A round, wet mop pad, 129 mm across and 5 mm thick with a 27.4 mm hole, needs a carrier that spins it at 180 rpm under a floor robot. Heights are from the floor with the mop down. The carrier hangs on a steel hexagon stem, 6 mm across flats, standing on the axis from z 3.5 to 20.5 with a 2.5 mm cross hole at z 7; the drive's socket covers the stem from z 10.5 up. The pad clings to a ring of hook tape, 0.5 mm thick and 88 to 120 mm across, stuck to the carrier. A fixed nozzle drips water from above at a radius of 37.6 mm, and that water must reach the pad. When the mop rises by 7 mm, the chassis is at z 18; the drag is 0.2 N m, 0.6 N m at peak, and 600,000 are needed a year.

The carrier is a flat, wet part made in large numbers, so it is moulded in ABS, straight round the stem. The plastic grips the hexagon and fills its cross hole, so the stem can neither turn nor pull out.

The disc is 124 mm across and 2.7 mm thick, with its underside at z 5.5, just above pad and tape. A slightly raised edge stiffens it. In the middle a 28 mm boss reaches down to z 1.5; the pad's 27.4 mm hole stretches over it and centres the pad, and the boss stays off the floor.

That boss is hollow, with a 2 mm floor and a post round the stem, which avoids a thick lump that would sink. The post ends at z 10.4, just below the drive's socket. When the mop is raised, the disc's edge clears the chassis by 2.5 mm.

Under the nozzle runs a shallow trough, 0.8 mm deep. Eight slots of 4 x 18 mm in it lead water to the pad, inside the ring of tape. At 180 rpm the water is thrown outward at 13.4 m/s², 1.4 times gravity, so what lands between the slots, up to 40% of the drip, could climb a 22 degree outer slope and run off the disc. The trough therefore ends in an upright wall at a radius of 40 mm, 2 mm high from the trough's floor. The slots' outer corners reach a radius of 40.2 mm and cut just into the wall, so water that gathers along it runs into them. With the mop raised the wall clears the chassis by 1.6 mm.

CAD program (CadQuery, mm):

```python
"""Mop holder."""

import math
import cadquery as cq

HOLDER_R = 62
PAD_T = 5
MOP_BOSS_D = 28
MOP_STEM_AF, MOP_STEM, MOP_STEM_HOLE = 6, (3.5, 20.5), (2.5, 3.5)  # the cross hole's size and height


def make_mop_stem():
    # The holder is moulded round it and through its cross hole
    cross_hole = (
        cq.Workplane("XZ")
        .center(0, MOP_STEM_HOLE[1])
        .circle(MOP_STEM_HOLE[0] / 2)
        .extrude(MOP_STEM_AF, both=True)
    )
    return (
        cq.Workplane("XY")
        .polygon(6, MOP_STEM_AF / math.cos(math.radians(30)))
        .extrude(MOP_STEM[1] - MOP_STEM[0])
        .cut(cross_hole)
    )


low, top, boss = PAD_T + 0.5, PAD_T + 3.2, MOP_BOSS_D / 2
wall_top = top + 1.2  # the trough's upright outer wall keeps the spinning water in

holder = (
    cq.Workplane("XZ")
    .polyline([
        (0, 1.5), (boss - 0.6, 1.5), (boss, 2.1), (boss, low),
        (HOLDER_R, low), (HOLDER_R, top - 0.6), (HOLDER_R - 1, top + 0.3),
        (HOLDER_R - 2, top + 0.3), (HOLDER_R - 2.5, top),
        (41.6, top), (41.5, wall_top), (40.05, wall_top), (40, top - 0.8),
        (34, top - 0.8), (32, top), (boss - 2, top), (boss - 2.1, MOP_STEM[0]),
        (5.9, MOP_STEM[0]), (5.8, 10.4), (0, 10.4),
    ])
    .close()
    .revolve(360, (0, 0, 0), (0, 1, 0))
    .cut(make_mop_stem().translate((0, 0, MOP_STEM[0])))
)

# the trough under the nozzle drains through these slots to the pad; their outer corners cut just into its wall
slot = (
    cq.Workplane("XY")
    .box(4, 18, wall_top - low, centered=(True, True, False))
    .edges("|Z")
    .fillet(1.9)
)
slots = (
    cq.Workplane("XY", origin=(0, 0, low))
    .polarArray(37.5, 0, 360, 8)
    .eachpoint(lambda loc: slot.val().moved(loc), True)
)

result = holder.cut(slots)
```
